- Keeps a small rubber shaft seal from working out of its bore in a water toy's motor housing.
- Seat: round recess in ABS, 4.7 mm across and 1.1 mm deep, with the 4.0 mm seal bore behind it on the same axis.
- Shaft through the middle: 1.0 mm, turning at up to 20,000 rpm; it must not touch.
- A rotating hub passes 0.6 mm beyond the mouth of the recess, so nothing may stand proud.
- The outer side is wet, and water may reach the seal's greased face.
- Three per toy, 600,000 a year, set by hand with tweezers.

The recess fixes most of this disc. I make it 4.64 mm across, which leaves 0.06 mm for a film of solvent cement, and 1.1 mm thick so that it finishes flush. ABS is chosen because it cements to the ABS seat. The shaft hole is 1.3 mm, 0.15 mm clear all round.

What remains is handling and the gate. The inner edge tapers by 0.15 mm over 0.25 mm, so the cap finds its seat. A gate stub on the round edge would hold the cap off its seat, and trimming 600,000 of them closely is not worth the labour. So one side has a flat 1.75 mm from the centre, and the stub stays inside the circle. The flat leaves a sliver of the seal bore open, which does no harm on the wet side, and the rest of the rim still holds the seal.

The part in CadQuery (millimetres):

```python
"""Seal cap."""

import cadquery as cq

BOND_GAP = 0.06
SHAFT_HOLE_D = 1.3
CAP_D = 4.7
CAP_T = 1.1
CAP_GATE_X = CAP_D / 2 - 0.6  # a flat on the cap keeps the gate's stub off its seat

r = (CAP_D - BOND_GAP) / 2
cap = (
    cq.Workplane("XZ")
    .polyline([(SHAFT_HOLE_D / 2, 0), (r - 0.15, 0), (r, 0.25), (r, CAP_T), (SHAFT_HOLE_D / 2, CAP_T)])
    .close()
    .revolve(360, (0, 0, 0), (0, 1, 0))
)
gate_side = cq.Workplane("YZ").workplane(offset=CAP_GATE_X).rect(2 * CAP_D, 4 * CAP_T).extrude(CAP_D)

result = cap.cut(gate_side)
```
